This part is the forefoot of a passive prosthetic foot. It stores energy as the wearer rolls over the toes. Datum: the floor under the leg's axis.

- Above it, a flat metal seat slopes down toward the toes at 17° and crosses the axis 33.2 mm up. The seat ends 18.5 mm down the slope, then curves away.
- Measured up the slope from the axis, the seat has an M8 screw on the centre line at 30 mm, M6 screws at 18 mm, 9 mm to each side, and 4 mm dowels at 34 mm, 17 mm to each side. The screws allow 9 mm of thickness.
- The screw heads bear on a 4.76 mm stainless plate, which lies flat against the underside and spreads their load. It is not counted in the 9 mm.
- A heel cushion is glued underneath, round that plate.
- The ball meets the floor about 110 mm ahead. Reach: at most 190 mm ahead and 60 mm behind; width 65 mm.
- 1,230 N near the tips, two million times, with at least 20 mm of give; 2,065 N once.
- Either side of the ball rises 10 mm alone.
- Fits left and right legs. Wet use.
- 1,000 a year.

With the load near the tips, the lever to the seat's front edge is about 145 mm: 1,230 N makes 178 N·m. At 8 mm thick and 52 mm wide that is 320 MPa if the section were uniform, and I estimate 420 MPa in the outer lengthwise plies. S-2 glass in epoxy bears about 450 for two million cycles and is soft enough to give.

The leaf thins to 5 mm at the toes, so the bending spreads forward. A 200 mm radius forms the ball. A 4 mm slot, ending 51 mm ahead of the axis, frees each toe.

Dry plies are filled with resin in a matched mould, so the fibres follow the curve. Holes, outline and slot are cut afterwards. The screw holes have 0.4 mm of clearance; the dowel holes are reamed to 4.03 mm, because they set the toe direction. The edges of the outline and the slot are chamfered 1 mm. The slot's root has the least margin and needs a fatigue test.

CAD program (CadQuery, mm):

```python
"""Spring. Split-toe leaf spring. Its origin lies on the floor, under the leg's axis, and the toes point to -y."""

from math import cos, radians, sin, sqrt, tan
import cadquery as cq

SLOPE = 17  # of the spring's rear and the metal seat above it
SEAT_Z = 33.2  # where the leg's axis meets the top of the spring
DECK_Z = 50  # how far the cuts for the slot and the round end reach, to each side of the seat's plane
CLAMP_T = 8
TOE_T = 5
TOE_RISE = 2  # degrees
ROCKER_R = 200  # under the ball
INSTEP_R = 150  # above the ball: the taper runs on through the stretch that toe-off bends most
REAR_W = 51
REAR_AT = 31  # centre of the round end, up the slope from the axis
FLARE = 1.6  # degrees by which each flank opens toward the ball
FLARE_Y = 3
FLARE_R = 1400
BALL_Y = -127.5  # where the flanks turn in toward the tips
TOE_R = 58
TIP_R = 5
SLOT_W = 4
SLOT_AT = -55.3  # centre of the slot's round end, down the slope from the axis
CHAMFER = 1
LEAD_IN = 0.3
M6, M8 = 6, 8
CLEAR_D = {M6: 6.4, M8: 8.4}
REAR_SCREW_AT = 30  # M8, up the slope from the axis
SIDE_SCREW_X, SIDE_SCREW_AT = 9, 18  # two M6, up the slope from the axis
DOWEL_X, DOWEL_AT = 17, 34  # behind the screws, where the leaf is neither bent nor sheared
DOWEL_SLIP_D = 4.03


def offset(plane, distance):
    """The plane moved along its normal."""
    return cq.Plane(plane.toWorldCoords((0, 0, distance)), plane.xDir, plane.zDir)


SEAT = cq.Plane((0, 0, SEAT_Z), (1, 0, 0), (0, -sin(radians(SLOPE)), cos(radians(SLOPE))))
UNDERSIDE = offset(SEAT, -CLAMP_T)
ROCKER_Y = UNDERSIDE.origin.y - UNDERSIDE.origin.z / tan(radians(SLOPE)) - ROCKER_R * tan(radians(SLOPE / 2))  # where the ball touches the floor
TOE_UP = cq.Vector(0, sin(radians(TOE_RISE)), cos(radians(TOE_RISE)))
TOE_SOLE = cq.Plane(cq.Vector(0, ROCKER_Y, ROCKER_R) - TOE_UP * ROCKER_R, (1, 0, 0), TOE_UP)
PLAN = cq.Plane((0, 0, TOE_SOLE.origin.z + TOE_SOLE.origin.y * tan(radians(TOE_RISE))), (1, 0, 0), TOE_UP)  # the outline is cut square to the toes
REAR_SCREW = (0, REAR_SCREW_AT)
SIDE_SCREWS = [(hand * SIDE_SCREW_X, SIDE_SCREW_AT) for hand in (-1, 1)]
DOWELS = [(hand * DOWEL_X, DOWEL_AT) for hand in (-1, 1)]
FAR = 250  # beyond every piece


def on_slope(plane, along):
    """y and z of a point that lies so far up the slope of a plane."""
    point = plane.toWorldCoords((0, along, 0))
    return point.y, point.z


def slope_z(plane, y):
    """Height of a sloping plane at y."""
    return plane.origin.z - (y - plane.origin.y) * plane.zDir.y / plane.zDir.z


def crossing(slope, toe):
    """y and z of the line where a plane of the slope meets a plane of the toes."""
    y = (slope_z(toe, 0) - slope_z(slope, 0)) / (tan(radians(SLOPE)) + tan(radians(TOE_RISE)))
    return y, slope_z(slope, y)


def nearest(point):
    return cq.selectors.NearestToPointSelector(point)


def flank_x(y):
    """Half the spring's width where its flanks run straight."""
    return REAR_W / 2 + (FLARE_Y - y) * tan(radians(FLARE))


def spring_side():
    """The laminate from the side, in y and z: a slope, a rocker and a rising toe, thinning through the rocker."""
    toe_top, rear = offset(TOE_SOLE, TOE_T), REAR_AT + REAR_W
    ball, instep = crossing(UNDERSIDE, TOE_SOLE), crossing(SEAT, toe_top)
    return (
        cq.Workplane("YZ")
        .polyline([
            on_slope(UNDERSIDE, rear),
            on_slope(SEAT, rear),
            instep,
            (-FAR, slope_z(toe_top, -FAR)),
            (-FAR, slope_z(TOE_SOLE, -FAR)),
            ball,
        ])
        .close()
        .extrude(REAR_W, both=True)
        .edges(nearest((0, *instep)))
        .fillet(INSTEP_R)
        .edges(nearest((0, *ball)))
        .fillet(ROCKER_R)
    )


def spring_plan():
    """The spring from above, its rear still square: flaring flanks and two rounded tips."""
    flare = radians(FLARE)
    flare_run = FLARE_R * tan(flare / 2)
    flare_end = cq.Vector(REAR_W / 2, FLARE_Y) + cq.Vector(sin(flare), -cos(flare)) * flare_run
    ball = cq.Vector(flank_x(BALL_Y), BALL_Y)
    toe_centre = ball - cq.Vector(cos(flare), sin(flare)) * TOE_R
    tip_x = SLOT_W / 2 + TIP_R
    tip_centre = cq.Vector(tip_x, toe_centre.y - sqrt((TOE_R - TIP_R) ** 2 - (tip_x - toe_centre.x) ** 2))
    tip_start = tip_centre + (tip_centre - toe_centre).normalized() * TIP_R
    return (
        cq.Workplane(PLAN)
        .moveTo(0, FAR)
        .lineTo(REAR_W / 2, FAR)
        .lineTo(REAR_W / 2, FLARE_Y + flare_run)
        .tangentArcPoint(flare_end, relative=False)
        .lineTo(ball.x, ball.y)
        .tangentArcPoint(tip_start, relative=False)
        .tangentArcPoint((SLOT_W / 2, tip_centre.y), relative=False)
        .lineTo(0, tip_centre.y)
        .close()
        .extrude(FAR, both=True)
        .mirror("YZ", union=True)
    )


def spring_leaf():
    """The laminate cut to its outline, its edges still sharp."""
    # the round end and the slot are cut square to the slope
    slot = (
        cq.Workplane(SEAT)
        .center(0, -FAR)
        .slot2D(2 * (FAR + SLOT_AT) + SLOT_W, SLOT_W, 90)
        .extrude(DECK_Z, both=True)
    )
    round_end = (
        cq.Workplane(SEAT)
        .moveTo(-FAR / 2, REAR_AT)
        .lineTo(-REAR_W / 2, REAR_AT)
        .threePointArc((0, REAR_AT + REAR_W / 2), (REAR_W / 2, REAR_AT))
        .lineTo(FAR / 2, REAR_AT)
        .lineTo(FAR / 2, REAR_AT + FAR)
        .lineTo(-FAR / 2, REAR_AT + FAR)
        .close()
        .extrude(DECK_Z, both=True)
    )
    return spring_side().intersect(spring_plan()).cut(slot).cut(round_end)


spring = (
    spring_leaf()
    .faces()
    .filter(lambda face: abs(face.normalAt().z) > 0.9)
    .edges("not |X")
    .chamfer(CHAMFER)
)

result = (
    spring.copyWorkplane(cq.Workplane(SEAT))
    .pushPoints([REAR_SCREW])
    .hole(CLEAR_D[M8])
    .pushPoints(SIDE_SCREWS)
    .hole(CLEAR_D[M6])
    .pushPoints(DOWELS)
    .cskHole(DOWEL_SLIP_D, DOWEL_SLIP_D + 2 * LEAD_IN, 90)
)
```
